Zero for all heights here is the pivot of a mixer's joystick stem. The 8 mm stem has a shoulder at 15.2 mm and an M6 thread above it. The control rod screws down on that thread with a flat 9 mm end face, and your cover is held between rod and shoulder.

Beneath it is a fixed nut with a spherical top of 15.25 mm radius about the pivot. Its open mouth ends at 12 mm, 18.8 mm across its outer edge. Drips must not fall into that mouth at any lean; the stem leans up to 19.4°. The body round the nut is 36 mm across and ends 0.3 mm below the pivot. The cover is visible and always wet in use. Yearly need: 20,000.

A dome centred on the pivot can follow the stem without changing its gap to the nut. The inside radius is 15.8 mm, which leaves 0.55 mm, and the outside is 17 mm.

One thickness of 1.2 mm throughout lets it be blanked, domed and pierced in a press from brass C260, a grade that draws well, then tumbled, polished and chromed. The crown is flat inside and out, so the stem's shoulder and the rod's face clamp it squarely. The 6.2 mm hole passes the M6 thread with room for plating.

The rim is cut at 7.5 mm above the pivot. At full lean the high side still overlaps the nut's mouth by 4°, while the low side stays about 2 mm above the body. A deeper skirt would use up that clearance.

The model, in OpenSCAD:

```openscad
// Cap. A dome with a flat crown, clamped on the stem by the lever. It rides over the nut and covers its mouth in every setting.

$fn = 96;

STEM_SHOULDER = 15.2;
STEM_THREAD_D = 6;
CAP_R = 17;
CAP_T = 1.2;
CAP_RIM = 7.5;
CAP_HOLE = STEM_THREAD_D + 0.2;
ROD_FROM = STEM_SHOULDER + CAP_T;

eps = 0.01;

// A slice of a ball about the origin, from the rim up to a flat crown.
module dome(r, crown, rim = CAP_RIM) {
    low = asin(rim / r);
    high = asin(crown / r);
    steps = $fn / 4;
    rotate_extrude()
        polygon(concat(
            [[0, rim]],
            [for (i = [0 : steps])
                let (a = low + (high - low) * i / steps)
                r * [cos(a), sin(a)]],
            [[0, crown]]
        ));
}

module cap() {
    difference() {
        dome(CAP_R, ROD_FROM);
        dome(CAP_R - CAP_T, STEM_SHOULDER, CAP_RIM - eps);
        translate([0, 0, STEM_SHOULDER - eps])
            cylinder(d = CAP_HOLE, h = CAP_T + 2 * eps);
    }
}

cap();
```
